A robot's control cabinet, 460 mm wide, 340 high and 190 deep, has floor, back and roof in one bent sheet, 1.5 mm thick with 3 mm outer corner radii and 20 mm front lips. This piece closes either end. Measuring forward from the rear edge and up from the floor, a snap-in filter grille with a body of 119.6 mm (depth) by 139.6 mm (height) sits 95 mm forward; its centre is 235 mm up at the right end and 105 mm up at the left. At the front, a foam strip 8 mm wide needs a flat seat along the outer edge; the door's edge presses on it 3 to 4.5 mm in from the outer face. A hinge leaf is fixed 24.6 to 28 mm in from the outer face at the right, and at the left a lock tongue reaches from 38 to 18 mm in and must catch behind something. The cabinet must keep out splashes. 6,000 pieces a year.

The two grille heights, 235 and 105 mm, add up to the cabinet's 340 mm. One piece can therefore serve both ends if all but its opening is the same when turned over, and that halves the number of different blanks.

It is DC01 sheet, 1.5 mm like its neighbour, laser cut with one bend. Equal thickness suits the corner welds, and powder coating comes after them. The wall's corners are rounded to 3 mm to follow the bent sheet.

The opening is 120 x 140 mm, 0.2 mm clear of the grille's body on each side.

A lip 28 mm wide turns inward at the front. It gives the foam strip its seat, just reaches under the hinge leaf, and leaves 10 mm behind which the lock's tongue catches. The bend rounds off the outer 3 mm, so only 5 mm of the strip's 8 lie flat, but the door's edge lands on those. The lip is 299 mm long, so it fits between the 20 mm lips of floor and roof, and a relief beside the bend keeps the sheet from tearing there.

The model, in CadQuery:

```python
"""Cabinet side. The right side, its outer face at x = 0, its rear edge at y = 0 with the front toward -y, and z = 0 at half its height, 170 above the floor. Turned over it is the left one, with the vent low. The welds that fill its reliefs aren't drawn"""

import cadquery as cq

h, deep, t = 340, 190, 1.5
lip, side_lip = 20, 28
vent, vent_at = (140, 160), (-95, 235)

VENT_CUTOUT = tuple(side - 20 for side in vent)


def side_wall():
    """Seen from the side, from its rear edge: corners that follow the shell's bends, a relief for the lip, and the vent."""
    return (
        cq.Workplane("YZ")
        .moveTo(-deep / 2, 0)
        .rect(deep, h)
        .extrude(-t)
        .edges("|X")
        .fillet(2 * t)
        .moveTo(-deep, 0)
        .rect(5 * t, h - 2 * lip + 2)
        .cutBlind(-t)
        .moveTo(vent_at[0], vent_at[1] - h / 2)
        .rect(*VENT_CUTOUT)
        .cutBlind(-t)
    )


def front_lip():
    """The bent front edge; its bend has one thickness of inner radius."""
    return (
        cq.Workplane("XY")
        .polyline([
            (0, 10 - deep),
            (0, -deep),
            (-side_lip, -deep),
            (-side_lip, t - deep),
            (-t, t - deep),
            (-t, 10 - deep),
        ])
        .close()
        .extrude(h / 2 - lip - 0.5, both=True)
        .edges(cq.selectors.NearestToPointSelector((0, -deep, 0)))
        .fillet(2 * t)
        .edges(cq.selectors.NearestToPointSelector((-t, t - deep, 0)))
        .fillet(t)
    )


result = side_wall().union(front_lip())
```
